- One of two upright walls, 127 mm either side of a cargo drone's centre plane, that join its front and rear wings. 10 a year.
- Datum: y aft from the aircraft's zero, z up from the ground.
- Cross tubes pass at (y, z): 38.1 mm at (194.7, 437.8) and (1892.7, 446.4); 15.9 mm at (308.5, 420.8) and (2015.5, 439.9); 34.9 mm at (820.4, 374); 25.4 mm at (618.3, 588.8).
- Frames 4 mm thick meet it with front faces at y 350, 846, 1236, 1540 and 1844. A 3 mm shelf meets it from y 456 to 516, with its underside on z 676. The outer shell's inside is supplied as a curve.
- Cargo needs y 870 to 1226 free up to z 555.
- From y 904 to 1536 the shell's underside is a ramp that swings down, so aft of the cargo space the wall ends at z 378.
- Stiffening tubes are bonded outside: one on z 557 to 570, one falling from z 714 at y 852 to 640 at y 1538, and a short upright one on y 783 to 796, from z 392 to 557.
- Cable grommets: 62 × 20 mm at (1195, 583.5) and (1091, 652), 104 × 20 mm at (1377, 593).
- Worst load over the cargo space: 710 N shear, and bending that grows to 490 N m at its aft end.

The stiffening tubes take the bending, so this wall mainly carries shear and holds the cross tubes in line. A flat sheet does both. I laser-cut it from 1.21 mm 6061, with every hole and slot in one setting.

It runs from y 150 to 2040 and follows the shell's curve, to which it is bonded, except over the ramp and at the upper front corner, which is cut off. The cargo arch is cut from y 868 to 1228 up to z 557, with 5 mm radii in its upper corners. These clear the upper corners of the cargo's space by 0.8 mm, where 12 mm radii would reach 2.1 mm into them.

Twelve round holes of 44 to 115 mm and one large window forward of the arch save weight. Over the cargo the holes stay between the two stiffeners. At the 80 mm hole about 54 mm of height is left, so 710 N gives 710 / (54 × 1.21) = 11 MPa.

Tube holes are 0.2 mm over size for glue. Slots of 16.2 × 4.2 mm take tabs on the frames, which places them without a jig.

The model, in build123d:

```python
"""Web."""

import math
from bisect import bisect
from collections import namedtuple
from functools import cache
from itertools import accumulate
from build123d import *

BOND, FILM = 0.16, 0.1  # glue lines: at butt seams, and under the skins
PLAY = 0.2  # a tube in its socket or rib, on the diameter
HULL_WALL = 1.2
RIB, FRAME = 3, 4
Tube = namedtuple("Tube", "d wall")
SPAR, SOCKET = Tube(34.925, 1.6), Tube(38.1, 1.4)
CROSS_TUBE = Tube(15.875, 1.5)
Foil = namedtuple("Foil", "x lead chord up down")
Wing = namedtuple("Wing", "y z incidence root tip spar drag_spar plug")  # the last three are places (y, z)
FRONT = Wing(5, 452, 7, Foil(313, 0, 392, 50, 24), Foil(1080, 147, 290, 33, 18), (190, 9), (305, 6), (254, 9))
REAR = Wing(1671, 458, 3, Foil(396, 0, 470, 50, 44), Foil(1456, 411, 402, 23, 22), (222, 0), (345, 0), (282, 0))
EDGE_R = 2.5  # trailing edges
POD = [(-24, 1, 451, 459, 2), (-12, 66, 446, 560, 2.1), (40, 122, 435, 628, 2.3), (140, 178, 412, 687, 2.7),
       (300, 228, 380, 724, 3.1), (530, 262, 345, 741, 3.3), (850, 282, 322, 737, 3.4), (1150, 289, 316, 713, 3.4),
       (1450, 287, 326, 673, 3.4), (1740, 284, 360, 598, 3.2), (1980, 280, 398, 508, 2.8), (2156, 270, 427, 438, 2.2)]
BILGE = 2.4  # fullness below the widest line
RIDGE, RIDGE_WIDTH = 0.04, 0.16  # draft at crown and keel, which fades over this share of the width
HULL_STATIONS = [-23.6, -21, -15, -7, 2, 12, 26, 46, 76, 115, 165, 225, 285, 335, 364, 383, 396, 406, 417, 432, 452, 490, 570, 700, 870, 1050,
                 1230, 1380, 1480, 1545, 1592, 1628, 1654, 1674, 1693, 1717, 1752, 1805, 1875, 1950, 2020, 2075, 2105, 2126]
TAIL_ROUND = [(0.85, 1), (0.42, 0.88), (0.08, 0.52), (0, 0.18)]  # from the tail: distance and thickness, as shares of its half thickness
STUB_OVER = 40  # the wing stubs are lofted this far past the seams, and trimmed
STUB_EDGE = 7  # half thickness of the stubs' trailing edges
STUB_DRAFT, KEEL_FLARE, TAIL_RAKE = 0.05, 0.1, 0.038
ROOT_FILLET = 80
ROOT_FLARE = 100  # the rear wing's leading edge runs this far forward along the pod
NOSE_Y, GEAR_Y, ARCH_Y, BAY_Y, TAIL_Y = 350, 846, 1236, 1540, 1844
WEB, WEB_X, WEB_ENDS = 1.21, 126.6, (150, 2040)
WEB_ARCH = (868, 1228)
WEB_ARCH_Z = 557
WEB_SILL_Z = 378
WEB_HOLES = [(285, 560, 90), (425, 637, 85), (545, 647, 95), (670, 650, 95), (785, 650, 80), (905, 650, 60), (1005, 645, 80),
             (1315, 470, 100), (1460, 500, 90), (1625, 490, 115), (1765, 475, 70), (1965, 472, 44)]  # y, z, diameter
WEB_SLOTS, SLOT_H = [(1195, 583.5, 62), (1091, 652, 62), (BAY_Y - 163, 593, 104)], 20  # for the mains, the signals and the branches: y, z, length
STRUT_Y = 783
WEB_WINDOW = [(375, 408, 25), (560, 376, 300), (STRUT_Y - 2, 360, 25), (STRUT_Y - 2, WEB_ARCH_Z, 25), (375, WEB_ARCH_Z, 25)]
TAB, FRAME_TABS = 16, {NOSE_Y: (450, 640), GEAR_Y: (380, 650), ARCH_Y: (658,), BAY_Y: (396,), TAIL_Y: (440, 490)}
CHEEK_TABS = {GEAR_Y: (450, 600), ARCH_Y: (403, 626), BAY_Y: (500, 590)}
CASE_PIN = (645, 585)
CLEVIS = 27
CLEVIS_DROP = 8
PULL_TUBE = Tube(25.4, 1.2)
FRONT_LEG_TOP, LEG_DROP = 326, 48  # above the floor; below the spar or the gear tube
LEG_BAR = (50.8, 12.7)
Unit = namedtuple("Unit", "x y width length height")
GNSS = Unit(35, 486, 54, 54, 16)
GNSS_Z = 676
X = Vector(1, 0, 0)
Y = Vector(0, 1, 0)


def sin(degrees):
    return math.sin(math.radians(degrees))


def cos(degrees):
    return math.cos(math.radians(degrees))


def spot(place, *point):
    return (place * Location(Vector(*point))).position


def bend_at(before, corner, after, radius):
    """Start, middle and end of the arc that rounds a corner."""
    u, v = (before - corner).normalized(), (after - corner).normalized()
    half = math.acos(max(u.dot(v), -1)) / 2
    reach = radius / math.tan(half)
    return corner + u * reach, corner + (u + v).normalized() * (radius / math.sin(half) - radius), corner + v * reach


def rounded(corners, close=True):
    """A wire through the corners (x, y) or (x, y, radius)."""
    points = [Vector(*c[:2]) for c in corners]
    runs = [bend_at(points[k - 1], p, points[(k + 1) % len(points)], c[2]) if len(c) > 2 else (p,) for k, (p, c) in enumerate(zip(points, corners))]
    edges = []
    for run, following in zip(runs, runs[1:] + runs[:close]):
        edges += [Edge.make_three_point_arc(*run)] if len(run) > 1 else []
        edges += [Edge.make_line(run[-1], following[0])] if (run[-1] - following[0]).length > 1e-6 else []
    return Wire(edges)


def outline(corners):
    face = Face(rounded(corners))
    return face if face.normal_at().Z > 0 else -face


def frame_of(wing):
    return Location((0, wing.y, wing.z), (-wing.incidence, 0, 0))


def foil_at(wing, x):
    share = (x - wing.root.x) / (wing.tip.x - wing.root.x)
    return Foil(*(a + (b - a) * share for a, b in zip(wing.root, wing.tip)))


def naca(s):
    """Half thickness of a NACA four-digit section at the share s of its chord; 1 at the thickest."""
    return 10 * (0.2969 * math.sqrt(s) - 0.126 * s - 0.3516 * s ** 2 + 0.2843 * s ** 3 - 0.1036 * s ** 4)


def depth(foil, y, side):
    """From the chord to the upper (1) or lower (-1) surface."""
    s = min(max((y - foil.lead) / (foil.chord - EDGE_R), 0), 1)
    return (foil.up if side > 0 else foil.down) * naca(s) + EDGE_R * s


def fair(rows, where):
    """A row between the rows, on curves that never overshoot them."""
    k = min(max(bisect([r[0] for r in rows], where) - 1, 0), len(rows) - 2)
    rate = lambda i, c: (rows[i + 1][c] - rows[i][c]) / (rows[i + 1][0] - rows[i][0])

    def slope(i, c):
        p, q = rate(max(i - 1, 0), c), rate(min(i, len(rows) - 2), c)
        return 2 * p * q / (p + q) if p * q > 0 else 0
    h = rows[k + 1][0] - rows[k][0]
    t = (where - rows[k][0]) / h
    return [(1 + 2 * t) * (1 - t) ** 2 * rows[k][c] + t * (1 - t) ** 2 * h * slope(k, c)
            + t * t * (3 - 2 * t) * rows[k + 1][c] + t * t * (t - 1) * h * slope(k + 1, c) for c in range(1, len(rows[0]))]


def stub_depth(wing, x, y, side):
    """The wing where it grows out of the pod: flared at the root, and drafted toward the seam."""
    root = wing.root
    inboard = root.x - x
    if wing is FRONT:
        lead = (POD[0][0] - wing.y - 1) * (1 - (x / root.x) ** 2)
        trail = root.chord + 0.1 * inboard + 0.008 * max(inboard, 0) ** 2
    else:
        lead, trail = foil_at(wing, x).lead - ROOT_FLARE * (max(inboard, 0) / 110) ** 3, math.inf
    if not lead < y < trail or inboard < -STUB_OVER:
        return 0
    crest = 0.3 * root.chord
    if y < crest:
        high = depth(root, crest * (y - lead) / (crest - lead), side)
    else:
        high = max(depth(root, y, side), STUB_EDGE) * math.sqrt(1 - max(1 - (trail - y) / (2 * STUB_EDGE), 0) ** 2)
    flare = KEEL_FLARE if wing is REAR and side < 0 else STUB_DRAFT
    high += flare * min(inboard, 70 + 0.6 * inboard) * min(high / 10, 0.4 + high / 50, 1)
    return high * math.sqrt(1 - (min(inboard + 10, 0) / (STUB_OVER - 10)) ** 2)


def lengths(line):
    return [0, *accumulate(math.dist(p, q) for p, q in zip(line, line[1:]))]


def point_at(line, run, s):
    i = min(bisect(run, s), len(line) - 1)
    t = (s - run[i - 1]) / (run[i] - run[i - 1])
    return tuple(a + t * (b - a) for a, b in zip(line[i - 1], line[i]))


def hull_rib(y):
    """The left half of the hull's section at y, from the crown down to the keel: pod and stub, with a fillet between them."""
    chord_z = lambda wing, v: wing.z - (v - wing.y) * math.tan(math.radians(wing.incidence))
    a, b = FRONT.y + FRONT.root.chord, REAR.y - ROOT_FLARE
    share = min(max((y - a) / (b - a), 0), 1)
    share = share * share * (3 - 2 * share)
    mid = (1 - share) * chord_z(FRONT, min(y, a + 100)) + share * chord_z(REAR, y)
    lean = math.radians(FRONT.incidence + (REAR.incidence - FRONT.incidence) * share)
    wing = FRONT if share < 0.5 else REAR
    along = (y - wing.y) / math.cos(math.radians(wing.incidence))
    width, belly, crown, full = fair([(math.sqrt(r[0] - POD[0][0]), *r[1:]) for r in POD], math.sqrt(y - POD[0][0]))
    quarters = []
    for side, high, n in ((1, crown - mid, full), (-1, mid - belly, BILGE)):
        pod = lambda x: (high + RIDGE * width * math.exp(-x / RIDGE_WIDTH / width) * RIDGE_WIDTH) * max(1 - (x / width) ** n, 0) ** (1 / n)
        stub = lambda x: stub_depth(wing, x, along, side)
        reach = max([width] + [x / 2 for x in range(2 * (wing.root.x + STUB_OVER)) if stub(x / 2) > 0])
        line = [(x, max(pod(x), stub(x))) for x in sorted({w * math.sin(k * math.pi / 600) for k in range(300) for w in (width, reach)})] + [(reach, 0)]
        run = lengths(line)
        corner = max([s for s, (x, _) in zip(run, line) if pod(x) > stub(x)], default=0)
        c = point_at(line, run, corner)
        flank = min(ROOT_FILLET, 2.2 * c[1], 0.8 * (run[-1] - corner), 0.9 * (wing.root.x - c[0]))
        wall = min(1.4 * flank, 0.8 * corner)
        if wall > 2:
            ends = [(point_at(line, run, corner - wall * (1 - t) ** 2), point_at(line, run, corner + flank * t * t)) for t in (k / 20 for k in range(21))]
            blend = [(u[0] + w[0] - c[0], u[1] + w[1] - c[1]) for u, w in ends]
            line = [r for s, r in zip(run, line) if s < corner - wall - 0.1] + blend + [r for s, r in zip(run, line) if s > corner + flank + 0.1]
            run = lengths(line)
        top = 0.6 * lengths([(width * math.sin(k * math.pi / 40), pod(width * math.sin(k * math.pi / 40))) for k in range(21)])[-1]
        top = max(top, 0.3 * run[-1])
        spots = [top * k / 9 for k in range(9)] + [run[-1] - (run[-1] - top) * (k / 15) ** 1.5 for k in range(15, 0, -1)]
        quarters.append([(x, side * h) for x, h in (point_at(line, run, s) for s in spots)])
    return [(x, y + h * math.sin(lean), mid + h * math.cos(lean)) for x, h in (*quarters[0], (reach, 0), *quarters[1][::-1])]


def eased(points):
    """A control polygon with its corners cut once more: the same cubic spline, on twice the points."""
    out = [points[0]]
    for a, b, c in zip(points, points[1:], points[2:]):
        out += [(a + b) / 2, (a + b * 6 + c) / 8]
    return out + [(points[-2] + points[-1]) / 2, points[-1]]


@cache
def hull_lines():
    """The faired sections, each point with its inward normal. Nose and tail end in narrow flats."""
    ribs = [hull_rib(y) for y in HULL_STATIONS]
    nose = ribs[0][len(ribs[0]) // 2][2]
    ribs = [[(0.15 * x, POD[0][0], nose + 0.15 * (z - nose)) for x, _, z in ribs[0]], *ribs]
    stern = hull_rib(POD[-1][0])
    tail = stern[len(stern) // 2][2]
    ribs += [[(x, POD[-1][0] - ahead * (abs(z - tail) + STUB_EDGE / 2), tail + share * (z - tail)) for x, _, z in stern] for ahead, share in TAIL_ROUND]
    rake = lambda x, y: TAIL_RAKE * x * max(y - REAR.y - 0.5 * REAR.root.chord, 0) / (POD[-1][0] - REAR.y - 0.5 * REAR.root.chord)
    ribs = [eased([Vector(x, y - rake(x, y), z) for x, y, z in rib]) for rib in ribs]
    columns = [eased(eased(column)) for column in zip(*ribs)]
    last, keel, lines = len(columns[0]) - 1, len(columns) - 1, []
    for i in range(last + 1):
        line = []
        for j in range(keel + 1):
            step = min(2, j, keel - j)
            around = columns[j + step][i] - columns[j - step][i] if step else Vector(-1 if j else 1, 0, 0)
            along = columns[j][min(i + 1, last)] - columns[j][max(i - 1, 0)]
            line.append((columns[j][i], Y if i == 0 else -Y if i == last else along.cross(around).normalized()))
        lines.append(line)
    return lines


def curve(points):
    return Edge.make_spline([Vector(p) for p in points], parameters=list(range(len(points))))


def between(upper, lower):
    """A section with square ends."""
    return Wire([curve(upper), Edge.make_line(upper[-1], lower[-1]), curve(lower), Edge.make_line(lower[0], upper[0])])


GEAR_TUBE = (GEAR_Y - BOND - LEG_BAR[0] / 2, FRONT_LEG_TOP + LEG_DROP)


def hull_inside(axis, face, thick, under=HULL_WALL):
    """Where a plate square to X or Y meets the inside of the hull, less the glue line: the crossings of each of the hull's lines."""
    grid = [[p + n * (under + FILM + abs(n.dot(axis)) * thick / 2) for p, n in line] for line in hull_lines()]
    gap = lambda p: p.dot(axis) - face - thick / 2
    lines = grid if axis is X else zip(*grid)
    return [[a + (b - a) * (gap(a) / (gap(a) - gap(b))) for a, b in zip(line, line[1:]) if gap(a) * gap(b) < 0] for line in lines]


ANCHOR = (CASE_PIN[0] - CLEVIS * cos(CLEVIS_DROP), CASE_PIN[1] + CLEVIS * sin(CLEVIS_DROP))


def hull_edge(x, thick, places, local=Location()):
    """The hull's inside where a plate stands square to x, through points at these places along y."""
    pairs = [[spot(local, p) for p in (pair[0], pair[-1])] for pair in hull_inside(X, x, thick) if pair]
    upper, lower = (sorted((p.Y, p.Z) for p in side if places[0] - 80 < p.Y < places[-1] + 60) for side in zip(*pairs))
    return Face(between(*([(y, *fair(side, y)) for y in places] for side in (upper, lower))))


def tube_places():
    """Where the sockets, the cross tubes, the gear tube and the actuator's anchor pass the webs: y, z and the tube."""
    places = [(spot(frame_of(w), 0, *p), size) for w in (FRONT, REAR) for p, size in ((w.spar, SOCKET), (w.drag_spar, CROSS_TUBE))]
    return [(p.Y, p.Z, size) for p, size in places] + [(*GEAR_TUBE, SPAR), (*ANCHOR, PULL_TUBE)]


@cache
def make_web():
    """Flat: x aft, y upward. Its edges are bonded to the hull; over the cargo bay a longeron and a boom are its flanges."""
    (nose, tail), (front, rear) = WEB_ENDS, WEB_ARCH
    with BuildPart() as plate:
        with BuildSketch():
            add(hull_edge(WEB_X, WEB, range(nose, tail + 1, 15)))
            add([outline([(front, 0), (BAY_Y, 0), (BAY_Y, WEB_SILL_Z, 3), (rear, WEB_SILL_Z, 6), (rear, WEB_ARCH_Z, 5), (front, WEB_ARCH_Z, 5)]),
                 outline([(nose - 10, 470), (NOSE_Y - 40, 760), (nose - 10, 760)]), outline(WEB_WINDOW)], mode=Mode.SUBTRACT)
            for y, z, d in WEB_HOLES + [(y, z, size.d + PLAY) for y, z, size in tube_places()]:
                with Locations((y, z)):
                    Circle(d / 2, mode=Mode.SUBTRACT)
            for y, z, long in WEB_SLOTS:
                with Locations((y, z)):
                    SlotOverall(long, SLOT_H, mode=Mode.SUBTRACT)
            with Locations(*((y + FRAME / 2, z) for tabs in (FRAME_TABS, CHEEK_TABS) for y in tabs for z in tabs[y])):
                Rectangle(FRAME + PLAY, TAB + PLAY, mode=Mode.SUBTRACT)
            with Locations((GNSS.y, GNSS_Z + RIB / 2)):
                Rectangle(TAB + PLAY, RIB + PLAY, mode=Mode.SUBTRACT)
        extrude(amount=WEB / 2, both=True)
    return plate.part


result = make_web()
```
